Behind this part stands the electric screwdriver that turns the bit of a driving head; the part ties it to the end of the frame's deck and to a web on each side. From the spindle axis, the deck's end face is 62 mm wide and lies 29 to 39 below, with 3 mm dowels 21 to each side and M4 threads 10 to each side, all 34 below; the webs leave 54 mm between them above the deck, and each has two countersunk holes for M3 screws, 10 below and 15 above the axis and 6 behind the deck's end face; the driver's centring ring has a 24.97 mm spigot, 11 long, and four M3 screws at 11 across and 11 up or down; and its two posts, 21 to each side, have 5.94 mm spigots 1.8 long with M4 screws through them. A second driver, 34 mm across, passes 68.6 mm below the axis and must not be touched, while the first puts 1.1 N m and 7 N of weight on the part; we need 120 a year.

The ring's spigot sets the thickness: 11 mm long, it lies wholly inside a 12 mm plate. I mill that from 6061-T6 and bore the 25 mm hole to H7 in the same setting as the 3.02 mm dowel holes, because those two features line the driver up with the spindle.

The posts sit in 6 mm seats 2 mm deep, which leaves 10 mm of M4 thread. The torque puts only 1.1 / 0.042 = 26 N on each post.

Two counterbored M4 screws hold the plate to the deck, and M3 threads in its edges take the webs. Above the deck it is 54 mm wide. The shoulders below stop 0.3 mm short of the deck's top level, so the webs bear on the deck alone.

The lower edge clears the second driver by about 5.6 mm. A leg with two 3.4 mm holes hangs down on one side, 4 mm from that driver.

The part in CadQuery (millimetres):

```python
"""Driver plate."""

import cadquery as cq

SIDES = (-1, 1)
HALF = 31  # half the frame's width
AXIS_Z = 156  # the spindle
LEAD_IN = 0.3
SEAT_LEAD_IN = 0.5
PITCH = {3: 0.5, 4: 0.7, 5: 0.8}
CLEARANCE = {3: 3.4, 4: 4.5, 5: 5.5}
COUNTERBORE = {3: 6, 4: 7.5}
DRILL_POINT = 0.3  # height of a 118 degree point, in diameters
DOWEL_SLIP = 3.02
RELIEF = 0.3  # of a face that must not bear
DECK_TOP, DECK_T = 127, 10
EDGE_Z = DECK_TOP - DECK_T / 2
HEAD_SINK = 4.5  # depth of an M4 counterbore
MOUNT_T, MOUNT_TOP = 12, 184
MOUNT_HOLE = 25
MOUNT_Z, LEG_X, LEG_Z, LEG_HOLE_ZS = 110, 21, 76, (80, 91)  # a leg hangs down beside the offset driver
MOUNT_SCREW_X, MOUNT_DOWEL_X = 10, 21
MOUNT_HALF = 27
GUSSET_SIDE_ZS = (146, 171)
GUSSET_TAP, GUSSET_TAP_DEPTH = 3, 7
RING_SCREW = 11
RING_SCREWS = [(a * RING_SCREW, b * RING_SCREW) for a in SIDES for b in SIDES]
POST_X = 21
POST_SEAT = 6
POST_SINK = 2

# corners (x, z) or (x, z, radius)
MOUNT_OUTLINE = [
    (-HALF, MOUNT_Z, 2),
    (LEG_X, MOUNT_Z, 10),
    (LEG_X, LEG_Z, 2),
    (HALF, LEG_Z, 3),
    (HALF, DECK_TOP - RELIEF),
    (MOUNT_HALF, DECK_TOP - RELIEF),
    (MOUNT_HALF, MOUNT_TOP, 2),
    (-MOUNT_HALF, MOUNT_TOP, 2),
    (-MOUNT_HALF, DECK_TOP - RELIEF),
    (-HALF, DECK_TOP - RELIEF),
]


def pairs(x, z):
    """Points (z, x) on the rear face, one on each side."""
    return [(z - AXIS_Z, side * x) for side in SIDES]


plate = (
    cq.Workplane("XZ", origin=(0, 0, -AXIS_Z))
    .polyline([corner[:2] for corner in MOUNT_OUTLINE])
    .close()
    .extrude(-MOUNT_T)
)
for x, z, *radius in MOUNT_OUTLINE:
    if radius:
        corner = cq.selectors.NearestToPointSelector((x, MOUNT_T / 2, z - AXIS_Z))
        plate = plate.edges(corner).fillet(radius[0])

# the rear face, with z and x as its axes
rear = cq.Workplane("ZX", origin=(0, MOUNT_T, 0))

plate = (
    plate.copyWorkplane(rear)
    .pushPoints([(0, 0)])
    .hole(MOUNT_HOLE)
    .edges(cq.selectors.RadiusNthSelector(-1))
    .chamfer(SEAT_LEAD_IN)
)

plate = (
    plate.copyWorkplane(rear)
    .pushPoints(pairs(MOUNT_SCREW_X, EDGE_Z))
    .cboreHole(CLEARANCE[4], COUNTERBORE[4], HEAD_SINK)
    .pushPoints(pairs(MOUNT_DOWEL_X, EDGE_Z))
    .cskHole(DOWEL_SLIP, DOWEL_SLIP + 2 * LEAD_IN, 90)
    .pushPoints(RING_SCREWS)
    .hole(3)
    .pushPoints(pairs(POST_X, AXIS_Z))  # seats of the posts
    .cboreHole(4, POST_SEAT, POST_SINK)
    .pushPoints([(z - AXIS_Z, (HALF + LEG_X) / 2) for z in LEG_HOLE_ZS])
    .hole(CLEARANCE[3])
)

# blind taps in the sides; the drill that goes ahead of the tap ends in its point
core = GUSSET_TAP - PITCH[GUSSET_TAP]
core_depth = GUSSET_TAP_DEPTH + 2 * PITCH[GUSSET_TAP]
for z in GUSSET_SIDE_ZS:
    tap = (
        cq.Workplane("XY", origin=(MOUNT_HALF, MOUNT_T / 2, z - AXIS_Z))
        .polyline([
            (0, 0),
            (0, GUSSET_TAP / 2),
            (-GUSSET_TAP_DEPTH, GUSSET_TAP / 2),
            (-GUSSET_TAP_DEPTH, core / 2),
            (-core_depth, core / 2),
            (-core_depth - DRILL_POINT * core, 0),
        ])
        .close()
        .revolve(360, (0, 0), (1, 0))
    )
    plate = plate.cut(tap).cut(tap.mirror("YZ"))

result = plate
```
